A belt pulley's shaft turns in two 608 ball bearings (8 x 22 x 7 mm) in one housing. This part holds their outer rings apart.

- Housing bore: 21.99 mm in diameter and 22 mm deep, from a shoulder of 18 mm inside diameter to the mouth. The second bearing ends flush with the mouth, under a screwed retainer.
- Between the inner rings, a sleeve of 12 mm outside diameter turns with the shaft. It is clamped endwise, and is as long as this part.
- The part stands still, and must slide in by hand.
- Load: the retainer's clamping, endwise.
- Dry and indoors; 600 a year.

The two bearings take 14 mm of the 22 mm bore, so the ring is 8 mm long. What counts is less the 8 mm itself than that ring and sleeve match. If one were longer, clamping would push the balls hard to one side. Both are therefore faced to one length.

The outside is 21.8 mm, which slides into the bore with about 0.2 mm of play; the bearings do the locating. The inside is 18 mm, like the housing's shoulder, so both bearings are held on the same part of their outer rings. It also leaves 3 mm all round the turning sleeve.

The load is a light endwise squeeze on a section of 119 mm², so aluminium will do. Turned from tube and faced, the part needs nothing else.

The model, in CadQuery:

```python
"""Bearing spacer."""

import cadquery as cq

HOUSING_TOP = -24
MOUNT_BACK = -48
BEARING_D = 22
BEARING_W = 7
SHOULDER = 2
SHOULDER_D = 18
SPACER_W = HOUSING_TOP - SHOULDER - MOUNT_BACK - 2 * BEARING_W

spacer = (
    cq.Workplane("XY")
    .circle(BEARING_D / 2 - 0.1)
    .circle(SHOULDER_D / 2)
    .extrude(SPACER_W)
)

result = spacer
```
